A bottle-top burette meters reagent with two small pistons. Each needs a cylinder that delivers 1.25 mL in a stroke of 11.05 mm, to ±0.2 % after calibration.

Heights count from the PTFE end seal that the cylinder stands on. The seal's raised land is 13.4 mm across outside, with a 9 mm hole. The pocket round the cylinder is 15.1 mm wide, and a flat cover lies at 18.0 mm. Under the cover goes a 12 x 1.5 mm O-ring, which is to be squeezed 20 % and so press the cylinder on its seal.

The piston enters from above once the cylinder is in place. Its PTFE lip needs 0.09 mm of interference and sweeps from 2.35 to 15.0 mm.

The liquid is water, ethanol, or acid or alkali up to 1 mol/L, at 15 to 40 °C. Pressure is 1 bar in use and about 7.5 bar if the tip is blocked. We need 8,000 a year.

The volume sets the bore: 1250 mm³ / 11.05 mm = 113.1 mm², so 12 mm across. A bore error of only 12 µm changes the volume by 0.2 %. Calibration can take out a wrong size but not a taper, so I start from precision tube, grind the bore and then polish it, as a bore left matt from grinding would wear the lip.

Borosilicate glass withstands water, ethanol and the acid without tainting them, and gives the PTFE lip a smooth, hard surface. The alkali slowly etches it and takes up traces of silica, faster when warm. So alkali mustn't be left standing in the cylinder: it is flushed out with water after use, and the calibration is checked regularly.

The O-ring needs a gap of 1.2 mm for its 20 % squeeze, which leaves 18.0 - 1.2 = 16.8 mm for the glass. An outside of 15 mm drops freely into the pocket and makes the wall 1.5 mm. At 7.5 bar the stress at the bore is 0.75 x (7.5² + 6²) / (7.5² - 6²) = 3.4 MPa, which is low for glass.

The top 1.2 mm opens to 12.7 mm to lead the oversize lip in. It starts at 15.6 mm, above the lip's sweep, and leaves a flat 1.15 mm wide for the O-ring.

The model, in build123d:

```python
"""Cylinder."""

from build123d import *

BORE = 12
CYLINDER_D = 15
CYLINDER_H = 16.8


def turned(*profile, mode=Mode.ADD):
    """A feature revolved about z from (radius, z) corners."""
    add(Solid.revolve(Face(Wire.make_polygon([(r, 0, z) for r, z in profile])), 360, Axis.Z), mode=mode)


CYLINDER_LINE = [(BORE / 2, 0), (BORE / 2, CYLINDER_H - 1.2), (BORE / 2 + 0.35, CYLINDER_H)]  # the mouth leads the piston in

with BuildPart() as cylinder:
    turned((CYLINDER_D / 2, 0), *CYLINDER_LINE, (CYLINDER_D / 2, CYLINDER_H))

result = cylinder.part
```
